- Fixed foot of a robot arm; the first joint turns on top of it. z = 0 is the stand's face.
- Stand: four M8 on a 132 mm circle at 45° to the axes, and two 8 mm dowels on it at 0° and 180°. Bolts go in from above, with the arm off.
- Joint face at z = 88: a 40 mm pilot, eight M5 screws on a 90 mm circle, 8° either side of each axis, entering 7.5 mm, and a 4 mm dowel 37 mm out at 90°. The turning housing above is 116 mm across; at the joint's zero, the notch on its edge stands at 90°.
- Supply socket at the back (90°): M20 × 1.5, z = 40, flange 24.6 mm across, seated 57.5 mm from the axis.
- A flat cover, 121 mm across and 3 mm thick, closes the underside with six M2.5 screws on a 112 mm circle and a 104 × 1.5 O-ring.
- Wires from the socket rise through the pilot.
- Load: 160 N m of twist, 250 N m of tilting. IP54.
- Make 1,500 a year.

The foot has to spread from a 116 mm joint to bolts on 132 mm while staying hollow for the wires. That shape suits a gravity die casting in A356, heat treated to T6 and machined at its seats. It is cast foot up; the hollow widens toward the foot by 2° a side, so the core draws.

The deck is 12.5 mm thick, which takes 9 mm of M5 thread without breaking through. At 7 kN a screw and a friction of 0.15, the joint face holds 8 × 7 × 0.15 × 45 = 378 N m against 160.

The outside flares to 149 mm. Four 30 mm scallops cut down to z = 10 let the M8 heads and a straight driver in, and still leave nearly 9 mm of wall. They go so low because the heads reach 72.5 mm from the axis. At z = 10 the flare reaches 73 mm and carries them fully; at z = 14 it is only 71 mm out, so they would hang 1.5 mm over the edge, with under 0.5 mm of metal outside the bolt holes. M8 × 25 screws enter the stand's 15.5 mm top by 15 mm.

The dowel hole at 0° is round. The one at 180° is a slot, 8.04 mm wide and 8.5 mm long, that points at the other dowel: with two round holes, the foot goes onto the stand's two dowels only if the spacings agree within about 0.01 mm.

The cover is let in by 3.5 mm, so it never touches the stand. This leaves only 0.8 mm between its recess and the bolt holes, and 0.7 mm beside the slot's lead-in, at the foot face, where the stand backs it. A notch at the top edge marks the joint's zero.

CAD program (build123d, mm):

```python
"""Base."""

import math
from typing import NamedTuple
from build123d import *

SHOULDER_HEIGHT = 152
SLIP = 0.04  # across a dowel's slot
DOWEL_FLOAT = 0.25  # each way, along the slot of a dowel that only clocks
EDGE = 0.4  # cut edges that a hand meets are broken by so much
PITCH = {2: 0.4, 2.5: 0.45, 3: 0.5, 4: 0.7, 5: 0.8, 6: 1, 8: 1.25, 10: 1.5, 12: 1, 16: 1.5, 20: 1.5}  # fine from M12 on
CLEAR = {2: 2.4, 2.5: 2.9, 3: 3.4, 4: 4.5, 5: 5.5, 6: 6.6, 8: 9, 10: 11}


class Holes(NamedTuple):
    """Like holes in one face. kind: drill, tap or ream. head and sink: a counterbore; head alone: a countersink."""

    spots: list
    d: float
    depth: float
    kind: str = "drill"
    head: float = 0
    sink: float = 0


def polar(r, angle):
    return r * math.cos(math.radians(angle)), r * math.sin(math.radians(angle))


def circle_of(d, count, start=None):
    """Evenly spaced points on a circle; they straddle the x axis unless a start is given."""
    return [polar(d / 2, (180 / count if start is None else start) + 360 * k / count) for k in range(count)]


def pairs_on(d, spread):
    """Four pairs of points on a circle; each pair straddles an axis."""
    return [polar(d / 2, 90 * k + side * spread) for k in range(4) for side in (-1, 1)]


CORD, GROOVE_W, GROOVE_H = 1.5, 2, 1.2  # O-rings, squeezed by a fifth
LINK_PAIR = 8
DRAFT = 2


class Joint(NamedTuple):
    """What the foot needs to know of the joint on top. seam: from the joint face up to the shoulder's axis."""

    r: float
    seam: float
    pilot: float
    link_taps: Holes
    dowel_hole: Holes

    def mark(self, angle=180):
        """A notch on each side of a seam. The two meet in the middle of the joint's range, where the arm stands upright."""
        return Holes([polar(self.r, angle)], 2, 3)


LARGE = Joint(r=58, seam=64, pilot=40, link_taps=Holes(pairs_on(90, LINK_PAIR), 5, 9, "tap"), dowel_hole=Holes([polar(37, 90)], 4, 5, "ream"))
BASE_D, BASE_H, BASE_DECK, BASE_WALL = 149, SHOULDER_HEIGHT - LARGE.seam, 12.5, 10  # deck and wall
BASE_RIM, BASE_FLARE, BOLT_SEAT = 8, 58, 10  # the seats lie so low that the flare carries the whole of each head
SOCKET_Z = 40
SOCKET_SEAT = 57.5
BASE_CIRCLE, BASE_MARK = 132, 90
COVER_D, COVER_T, COVER_RING = 121, 3, 104  # closes the base from below
COVER_RECESS = Holes([(0, 0)], COVER_D + 0.4, COVER_T + 0.5)
COVER_TAPS = Holes(circle_of(112, 6), 2.5, 6.5, "tap")
BASE_BOLTS = Holes(circle_of(BASE_CIRCLE, 4), CLEAR[8], BOLT_SEAT)
BOLT_POCKETS = Holes(circle_of(148, 4), 30, BASE_H - BOLT_SEAT)  # scallops, which run out in the flare
BASE_DOWEL = Holes([(BASE_CIRCLE / 2, 0)], 8, 9, "ream")
BASE_SLOT = BASE_DOWEL._replace(spots=[(-BASE_CIRCLE / 2, 0)])  # a slot, so that the distance of the dowels may scatter
SOCKET_FACE = Plane((0, BASE_D / 2, SOCKET_Z), x_dir=(1, 0, 0), z_dir=(0, 1, 0))
SOCKET_HOLE = Holes([(0, 0)], 20, 30, "tap", 25, BASE_D / 2 - SOCKET_SEAT)
UNDER = (Align.CENTER, Align.CENTER, Align.MAX)


def above(z):
    return Plane.XY.offset(z)


def below(z):
    return Plane((0, 0, z), x_dir=(1, 0, 0), z_dir=(0, 0, -1))


def broken(profile):
    """The corners (r, z) of a half section; one with a third number is chamfered by it."""
    points = []
    for k, (r, z, *edge) in enumerate(profile):
        for other in (profile[k - 1], profile[(k + 1) % len(profile)]) if edge else ():
            part = edge[0] / math.dist((r, z), other[:2])
            points.append((r + (other[0] - r) * part, z + (other[1] - z) * part))
        if not edge:
            points.append((r, z))
    return points


def ring(bore, d, z0, z1, *edge):
    return [(bore / 2, z0, *edge), (d / 2, z0, *edge), (d / 2, z1, *edge), (bore / 2, z1, *edge)]


def groove(bore, floor):
    return ring(bore + CORD - GROOVE_W, bore + CORD + GROOVE_W, floor, floor + GROOVE_H)


def turn(profile, mode=Mode.ADD):
    """Revolves a half section about z in the part being built."""
    with BuildSketch(Plane.XZ) as half:
        Polygon(*broken(profile), align=None)
    revolve(half.sketch, Axis.Z, mode=mode)


def drill(faces, *sets):
    """Cuts holes into the part being built, from one face or from several."""
    for h in sets:
        with Locations(*(faces if isinstance(faces, list) else [faces])), Locations(*h.spots):
            Cylinder(h.d / 2, h.depth, align=UNDER, mode=Mode.SUBTRACT)
            if h.kind == "tap":
                Cylinder((h.d - PITCH[h.d]) / 2, h.depth + 2 * PITCH[h.d], align=UNDER, mode=Mode.SUBTRACT)
            if h.sink:
                Cylinder(h.head / 2, h.sink, align=UNDER, mode=Mode.SUBTRACT)
            elif mouth := h.head or (h.d + 0.6) * (h.kind == "ream"):
                Cone(h.d / 4, mouth / 2, mouth / 2 - h.d / 4, align=UNDER, mode=Mode.SUBTRACT)


def cut_dowel_slot(face, hole):
    """Cuts a slot along x, with its lead-in, in place of a dowel's hole into the part being built."""
    x, y = hole.spots[0]
    for width, depth, taper in ((hole.d + SLIP, hole.depth, 0), (hole.d + SLIP + 0.6, 0.5, 45)):
        with BuildSketch(face) as outline:
            SlotCenterPoint((x, y), (x + DOWEL_FLOAT, y), width)
        extrude(outline.sketch, -depth, taper=taper, mode=Mode.SUBTRACT)


def break_rim(r, *faces):
    """Chamfers the round outer edge of end faces of the part being built."""
    for face in faces:
        with BuildSketch(Plane(face.location * Plane.XZ.location)) as corner:
            Polygon((r - EDGE - 1, 1), (r + 1, -EDGE - 1), (r + 1, 1), align=None)
        revolve(corner.sketch, Axis(face.origin, face.z_dir), mode=Mode.SUBTRACT)


def base_skin():
    """A drafted foot ring that flares up into the diameter of J1."""
    with BuildPart() as skin:
        with BuildSketch(Plane.XZ):
            with BuildLine():
                rim, waist = (BASE_D / 2 - 0.3, BASE_RIM), (LARGE.r + 0.5, BASE_FLARE)
                Polyline(waist, (LARGE.r, BASE_H), (0, BASE_H), (0, 0), (BASE_D / 2, 0), rim)
                RadiusArc(rim, waist, 120)
            make_face()
        revolve(axis=Axis.Z)
    return skin.part


def pilot_hole(j, depth):
    return Holes([(0, 0)], j.pilot, depth, "ream")


def base_room(foot=0):
    r, roof = LARGE.r - BASE_WALL, BASE_H - BASE_DECK
    cone = Solid.make_cone(r + (roof - foot) * math.tan(math.radians(DRAFT)), r, roof - foot, above(foot))
    return cone.fillet(6, [cone.edges().sort_by(Axis.Z)[-1]])


with BuildPart() as base:
    add(base_skin())
    break_rim(LARGE.r, above(BASE_H))
    break_rim(BASE_D / 2, below(0))
    add(base_room(), mode=Mode.SUBTRACT)
    drill(above(BASE_H), pilot_hole(LARGE, BASE_DECK), LARGE.link_taps, LARGE.dowel_hole, LARGE.mark(BASE_MARK), BOLT_POCKETS)
    drill(above(BOLT_SEAT), BASE_BOLTS)
    drill(below(0), BASE_DOWEL, COVER_RECESS)
    cut_dowel_slot(below(0), BASE_SLOT)
    turn(groove(COVER_RING, COVER_RECESS.depth), Mode.SUBTRACT)
    drill(below(COVER_RECESS.depth), COVER_TAPS)
    drill(SOCKET_FACE, SOCKET_HOLE)

result = base.part
```
